A sprung pin locks each of a drone's two batteries to the deck. Design the guide that carries pin and spring on the battery case, 120 a year.

Datum z = 0 is the underside of a nylon lug on the case. The lug is 6 mm thick with a 9.3 mm hole. The pin is 6 mm thick from z = −1.7 to 3.5. Above that, a 3 mm stem runs up to z = 21.5. Its tip below enters the deck and takes 50 N sideways at about z = −3 in a hard landing.

The pin must rise by 4 mm and stop there. A spring, 5 mm outside, sits on its shoulder at z = 3.5 and is 11.5 mm long when locked. A knob on the stem slides over the guide with an 11 mm bore, and must come to rest on it at z = 17. Rain and dust reach it.

The pin needs two guides far apart, because its tip is loaded from the side. I bore the barrel in three steps from below:

- 6.1 mm, 7.5 mm deep, guides the pin's body. The step at its end stops the pin after 4 mm of lift.
- 5.3 mm, 15 mm deep, houses the spring and gives it its upper seat.
- 3.1 mm, right through, guides the stem.

With 50 N at the tip, the mouth carries 50 x 19 / 16 = 59 N and the stem only 9 N, so the pin doesn't jam.

Outside, a 9 mm spigot is bonded into the lug. A 10.4 mm tower above it forms a shoulder on the lug. The tower ends at 17 mm, where the knob rests, and leaves 0.3 mm all round inside the knob.

The three bores share one axis and get narrower upward. They are turned and drilled from the spigot's end in 6061, which gives a smoother and truer bore than nylon.

The model, in build123d:

```python
"""Lock barrel."""

from functools import cache
from build123d import *

LEAD_IN = 0.4
LOCK_LUG_H = 6
LOCK_TOWER_D = 10.4
LOCK_TOWER_H = 17
LOCK_STROKE = 4
LOCK_BODY_D = 6
LOCK_STEM_D = 3
LOCK_ZS = (-4.7, -1.7, 3.5, 21.5)
LOCK_SPIGOT_D = 9
LOCK_PLAY = 0.1
LOCK_SPRING = dict(wire=0.5, outer=5, coils=7, free=14.5, fitted=11.5)
UNDER = (Align.CENTER, Align.CENTER, Align.MAX)
Z = Vector(0, 0, 1)


def facing(point, way=Z):
    """A place at point whose z axis looks along way."""
    return Plane(tuple(point), z_dir=way).location


def holes(places, d, depth):
    """Holes that go in against each place's z axis."""
    with Locations(*places):
        Cylinder(d / 2, depth, align=UNDER, mode=Mode.SUBTRACT)


def outline(points, radius=0):
    """A polygon with rounded corners."""
    turning = sum(a[0] * b[1] - b[0] * a[1] for a, b in zip(points, [*points[1:], points[0]]))
    with BuildSketch() as sketch:
        Polygon(*(points if turning > 0 else points[::-1]), align=None)
        if radius:
            fillet(sketch.vertices(), radius)
    return sketch.sketch


def turned(profile):
    """Revolves a profile of (radius, z) about the z axis."""
    revolve(Plane.XZ * outline(profile), Axis.Z)


LOCK_BORES = [(LOCK_BODY_D + LOCK_PLAY, LOCK_ZS[2] + LOCK_STROKE), (LOCK_SPRING["outer"] + 0.3, LOCK_ZS[2] + LOCK_SPRING["fitted"]), (LOCK_STEM_D + LOCK_PLAY, LOCK_TOWER_H)]


def lock_barrel_profile():
    spigot, tower = LOCK_SPIGOT_D / 2, LOCK_TOWER_D / 2
    return [(0, 0), (spigot - LEAD_IN, 0), (spigot, LEAD_IN), (spigot, LOCK_LUG_H), (tower, LOCK_LUG_H), (tower, LOCK_TOWER_H), (0, LOCK_TOWER_H)]


@cache
def make_lock_barrel():
    with BuildPart() as barrel:
        turned(lock_barrel_profile())
        for d, depth in LOCK_BORES:
            holes([facing((0, 0, 0), -Z)], d, depth)
    return barrel.part


result = make_lock_barrel()
```
